- Links the two displacers of a cryogenic cold head, end to end, so that the smaller can follow its own cylinder if the two bores are slightly out of line.
- Datum: midway between the displacers' facing ends, which a 30 N wave spring holds 0.8 mm apart.
- Each displacer has a coaxial socket, 10 mm across and 12 mm deep.
- Each has a 4 mm cross pin, 6 mm from its end face. The two pins are square to each other.
- Load: about 20 N, push and pull, 72 times a minute for 10,000 hours, in which the pins mustn't knock; 150 N if the smaller displacer sticks.
- Dry helium at 20 bar, about 80 K; no lubricant.
- Quantity: 300 a year.

The pins have to stay loaded one way, or they hammer at every reversal. The spring pushes the displacers apart with 30 N, more than the working load, so each pin should bear on the outer side of its hole.

The pins stand 12.8 mm apart. The holes are 4.1 mm wide and only 12.7 mm apart, so pin and hole touch at their outer edges just when the gap is 0.8 mm. Set square to each other, they let the small displacer tilt both ways.

The body is a plain 9.9 mm pin, 24 mm long, turned from 304L bar. It has 0.1 mm of play in its sockets and 0.4 mm at each end, so it never bottoms. Chamfers of 0.5 mm help it in.

The weakest section, across a hole, has about 37 mm². If the smaller displacer sticks, the spring's 30 N adds to the 150 N pull, and at 180 N the section sees just under 5 MPa.

CAD program (OpenSCAD, mm):

```openscad
// Trunnion.

$fn = 96;

PLAY = 0.05;
BORE_1 = 45;
STAGE_GAP = 0.8;
LINK_D = 10;
LINK_SOCKET = 12;
PIN_D = 4;
PIN_IN = 6;
LINK_PIN = PIN_IN + STAGE_GAP / 2 - PLAY;
CHAMFER = 0.5;

// Rod along z from start to end, with both rims chamfered by c.
module rod(d, start, end, c) {
    r = d / 2;
    rotate_extrude()
        polygon([
            [0, start],
            [r - c, start],
            [r, start + c],
            [r, end - c],
            [r - c, end],
            [0, end]
        ]);
}

// Cutter across the axis at height z; angle 0 runs along x.
module cross_hole(d, z, angle) {
    translate([0, 0, z])
        rotate([0, 90, angle])
            cylinder(d = d, h = BORE_1 + 1, center = true);
}

module link() {
    difference() {
        rod(LINK_D - 2 * PLAY, -LINK_SOCKET, LINK_SOCKET, CHAMFER);
        cross_hole(PIN_D + 0.1, -LINK_PIN, 0);
        cross_hole(PIN_D + 0.1, LINK_PIN, 90);
    }
}

link();
```
